We need the motor pulley for a belt-driven rotary axis. It drives a 60-tooth pulley at 4:1. All positions are measured from the motor's mounting face, along its shaft.

- **Shaft:** 12.7 mm across and 32 mm long, with a flat 1 mm deep over the last 25 mm.
- **Motor plate:** it reaches to 8 mm. Stay behind it.
- **Belt:** HTD 5M, 15 mm wide, centred at 26.5 mm. Its back runs 1.7 mm above the tooth tips. It must be guided on both sides.
- **Guide ring:** a separate sheet ring guides the belt's outer side. It is 1 mm thick, with a 17.2 mm bore and 27 mm outside, and its inner face sits at 34.5 mm. It must stay on for good.

The motor holds up to 4.4 N m in short peaks, both ways, and turns at 400 rpm. The pulley is fitted by hand with the motor already bolted in place. Expect dry chips and dust. We build 1,000 a year.

A 4:1 drive to 60 teeth asks for 15 teeth here, 22.7 mm across the tips. The 2.1 mm grooves leave 2.9 mm of metal over the bore. At 4.4 N m the belt pulls 4.4 / 0.0119 = 370 N.

The hub faces the motor, because the shaft ends at 32 mm and screws beyond the belt would miss it. Two M5 set screws sit 90 degrees apart at 14 mm, one on the flat. Their hold at the peak is to be tested.

At 27 mm across, the hub stands 0.4 mm above the belt's back, so it also guides the belt. The teeth are 16 mm long, which gives the belt 0.5 mm each side.

The body is turned from 6061 and the teeth are milled from the open end. Cutting them right up to the hub is to be tested. The ring sits on a 17 mm spigot, below the tooth roots and so clear of the cutter. A lip 1 mm thick is rolled over it. Anodising hardens the teeth against belt wear.

CAD program (build123d, mm):

```python
"""Small pulley."""

from math import acos, degrees, pi
from build123d import *

SHAFT_D = 12.7
BELT_PITCH = 5
BELT_Y = 26.5
SMALL_TEETH = 15
TEETH_W = 16
PITCH_LINE, GROOVE_DEPTH, GROOVE_R, TIP_R = 0.57, 2.1, 1.6, 0.4
GUIDE_T = 1
SMALL_GUIDE = (17, 27)
STAKE_WALL, STAKE_LAP, STAKE_H = 1, 0.7, 0.8
SMALL_HUB_L = 9
TEETH_FROM, TEETH_TO = BELT_Y - TEETH_W / 2, BELT_Y + TEETH_W / 2
HUB_SCREW_Y = TEETH_FROM - SMALL_HUB_L / 2
DOWN = (Align.CENTER, Align.CENTER, Align.MAX)


def polar(r, angle):
    return Vector(r, 0).rotate(Axis.Z, angle)


def section(*corners):
    """Half section of a turned piece, as (radius, z)."""
    with BuildSketch(Plane.XZ) as sketch:
        Polygon(*corners, align=None)
    return sketch.sketch


def hub_screws(*radii):
    return [Rot(Z=90 * k) * Pos(r, 0, HUB_SCREW_Y) * Rot(Y=90) for k, r in enumerate(radii)]


def pitch_r(teeth):
    return teeth * BELT_PITCH / (2 * pi)


def pulley_pitch(teeth):
    """One groove and the land after it, as arcs (start, end, radius); a negative radius turns left."""
    r = pitch_r(teeth) - PITCH_LINE
    deep, tip = r - GROOVE_DEPTH + GROOVE_R, r - TIP_R
    half = degrees(acos((deep**2 + tip**2 - (GROOVE_R + TIP_R) ** 2) / (2 * deep * tip)))
    a, b = [(polar(tip, side) * GROOVE_R + Vector(deep * TIP_R, 0)) / (GROOVE_R + TIP_R) for side in (-half, half)]
    points = [polar(r, -half), a, Vector(r - GROOVE_DEPTH, 0), b, polar(r, half), polar(r, 360 / teeth - half)]
    return list(zip(points, points[1:], (-TIP_R, GROOVE_R, GROOVE_R, -TIP_R, -r)))


def pulley_outline(teeth):
    with BuildLine() as pitch:
        for arc in pulley_pitch(teeth):
            RadiusArc(*arc)
    return Face(Wire([place * edge for place in PolarLocations(0, teeth) for edge in pitch.edges()]))


def lip_height(seat):
    """Height of a pulley's lip before it is rolled over."""
    inner = seat / 2 - STAKE_WALL
    return STAKE_H * ((seat / 2 + STAKE_LAP) ** 2 - inner**2) / ((seat / 2) ** 2 - inner**2)


def guide_seat(seat, staked):
    """Section of the spigot for a flange and of its lip, from the end of the teeth."""
    inner, outer, top = seat / 2 - STAKE_WALL, seat / 2 + STAKE_LAP, GUIDE_T + STAKE_H
    lip = [(seat / 2, GUIDE_T), (outer, GUIDE_T), (outer, top), (inner, top)] if staked else [(r, GUIDE_T + lip_height(seat)) for r in (seat / 2, inner)]
    return Pos(Z=TEETH_TO) * section((0, 0), (seat / 2, 0), *lip, (inner, GUIDE_T), (0, GUIDE_T))


staked = True

with BuildPart() as pulley:
    extrude(Pos(Z=TEETH_FROM) * pulley_outline(SMALL_TEETH), TEETH_W)
    revolve(guide_seat(SMALL_GUIDE[0], staked), Axis.Z)
    with Locations((0, 0, TEETH_FROM)):
        Cylinder(SMALL_GUIDE[1] / 2, SMALL_HUB_L, align=DOWN)
        Hole(SHAFT_D / 2)
    with Locations(*hub_screws(*[SMALL_GUIDE[1] / 2] * 2)):
        Hole(2.5, SMALL_GUIDE[1] / 2)

result = pulley.part
```
